- A shallow cover round the electronics deck of a robot, just above the slot where its lidar scans. Heights are from the floor, positions from the robot's axis, +y to the rear.
- It hangs under a steel plate of 225 mm radius, underside at 248 mm, with M4 threads at radius 200 on the diagonals. The lidar's top is at 242 mm and must stay clear.
- The next cover starts at 306 mm, with a radius of 242 mm.
- Passing through its floor: 20 mm pillars at (±110, ±110), a 40 mm tube at (0, 160), and M6 screw heads, 10.5 mm across, at (±150, ±45).
- Six M4 screws hold the camera and the computer on the plate from above, at (±22, -194), (±68, -120) and (±68, -50). They end level with its underside.
- Four floor sensors look out through it, 40 degrees off plumb. Their beams cross its floor at radius 223 mm, 55 degrees from the x axis.
- A camera looks forward through a bonded window, 50.4 × 24.4 mm with round ends, centred 266 mm up.
- Yearly need: 200. Wiped daily.

The part is a tray with a leaning wall, which suits vacuum forming: one hollow tool, 4 mm ABS sheet, and a router for the openings. The draw stretches the sheet inside the rim from 0.189 to 0.270 m², so 4 mm thins to 2.8 mm on average, close to the 3 mm drawn. An injection mould of this width would not pay at 200 a year.

The floor fills the space from 245 to 248 mm, so it lies flat on the steel plate and stays 3 mm above the lidar.

The wall rises to 305 mm, and its radius grows from 238 to 245 mm. This lean of over 6 degrees lets it out of the tool easily. It also puts the rim 3 mm outside the cover above, so that small errors between the two formed parts read as a ledge and not as a bad joint.

Pillars get 21 mm holes and the tube 42 mm. The screw heads get 13 mm, so they bear on steel and not on plastic. The camera's and computer's screws get 4.5 mm holes, so that their ends cannot press the floor off the plate. The sensors' eyes are 16 mm, because their beams cross the floor aslant. The window's opening is 0.3 mm larger all round.

The part in build123d (millimetres):

```python
"""Upper ring."""

import math
from build123d import *

CLEAR = {3: 3.4, 4: 4.5, 5: 5.5, 6: 6.6}
WALL = 3
RING_Z, RING_TOP, RING_R, RING_TOP_R, RING_EDGE = 245, 305, 238, 245, 4
RING_SCREW_R = 200
WINDOW_W = 51
WINDOW_H = 25
WINDOW_Z = 266
COLUMN_D, COLUMN_SPAN = 20, 220
RISER_SPAN = (300, 90)
TUBE_D = 40
TUBE_Y = 160
FLOOR_SENSOR_EYE = 16
FLOOR_SENSOR_ANGLE, FLOOR_SENSOR_TILT = 55, 40  # degrees from the x axis, and off plumb
SENSOR_TAB_R = 194
SENSOR_TAB_HOLE = 21
CAMERA_Y = -210
CAMERA_SPAN = 44
CAMERA_FOOT = 24
COMPUTER_HOLES = (136, 70)
COMPUTER_Y = -85
X = Vector(1, 0, 0)
Y = Vector(0, 1, 0)


def sin(angle):
    return math.sin(math.radians(angle))


def cos(angle):
    return math.cos(math.radians(angle))


def tan(angle):
    return math.tan(math.radians(angle))


def grid(across, along, x=0, y=0):
    """The four corners of a rectangle about (x, y)."""
    return [(x + i * across / 2, y + j * along / 2) for i in (1, -1) for j in (-1, 1)]


def circle_of(radius, count, start=0):
    return [(radius * cos(start + 360 * k / count), radius * sin(start + 360 * k / count)) for k in range(count)]


def front(y=0, z=0):
    """An upright plane seen from the front: x to the right, y up."""
    return Plane((0, y, z), X, -Y)


def ring_radius(z):
    return RING_R + (RING_TOP_R - RING_R) * (z - RING_Z) / (RING_TOP - RING_Z)


COLUMNS = grid(COLUMN_SPAN, COLUMN_SPAN)
RISERS = grid(*RISER_SPAN)
SENSOR_TABS = [Rot(0, 0, a) for a in (-FLOOR_SENSOR_ANGLE, FLOOR_SENSOR_ANGLE, 180 + FLOOR_SENSOR_ANGLE, 180 - FLOOR_SENSOR_ANGLE)]  # front left, rear left, front right, rear right
SENSOR_EYE_R = SENSOR_TAB_R + SENSOR_TAB_HOLE / cos(FLOOR_SENSOR_TILT) + WALL / 2 * tan(FLOOR_SENSOR_TILT)
RING_SCREWS = circle_of(RING_SCREW_R, 4, 45)
CAMERA_SCREWS = [(s * CAMERA_SPAN / 2, CAMERA_Y + CAMERA_FOOT - 8) for s in (1, -1)]
DECK_SCREWS = CAMERA_SCREWS + grid(*COMPUTER_HOLES, 0, COMPUTER_Y)


def ring_body(inset=0):
    with BuildPart() as body:
        with BuildSketch(Plane.XZ) as half:
            Polygon((0, RING_Z + inset), (ring_radius(RING_Z + inset) - inset, RING_Z + inset), (RING_TOP_R - inset, RING_TOP), (0, RING_TOP), align=None)
            fillet(half.vertices().group_by(Axis.Y)[0].sort_by(Axis.X)[-1], RING_EDGE - inset)
        revolve(axis=Axis.Z)
    return body.part


def ring_openings():
    with BuildSketch() as openings:
        with Locations(*COLUMNS):
            Circle(COLUMN_D / 2 + 0.5)
        with Locations((0, TUBE_Y)):
            Circle(TUBE_D / 2 + 1)
        with Locations(*RISERS):
            Circle(6.5)
        with Locations(*[turn * Pos(SENSOR_EYE_R, 0) for turn in SENSOR_TABS]):
            Circle(FLOOR_SENSOR_EYE / 2)
    return openings.sketch


with BuildPart() as ring:
    add(ring_body())
    add(ring_body(WALL), mode=Mode.SUBTRACT)
    with BuildSketch(Plane.XY.offset(RING_Z)):
        add(ring_openings())
        with Locations(*RING_SCREWS, *DECK_SCREWS):
            Circle(CLEAR[4] / 2)
    extrude(amount=WALL, mode=Mode.SUBTRACT)
    with BuildSketch(front(-RING_TOP_R, WINDOW_Z)):
        SlotOverall(WINDOW_W, WINDOW_H)
    extrude(amount=-15, mode=Mode.SUBTRACT)

result = ring.part
```
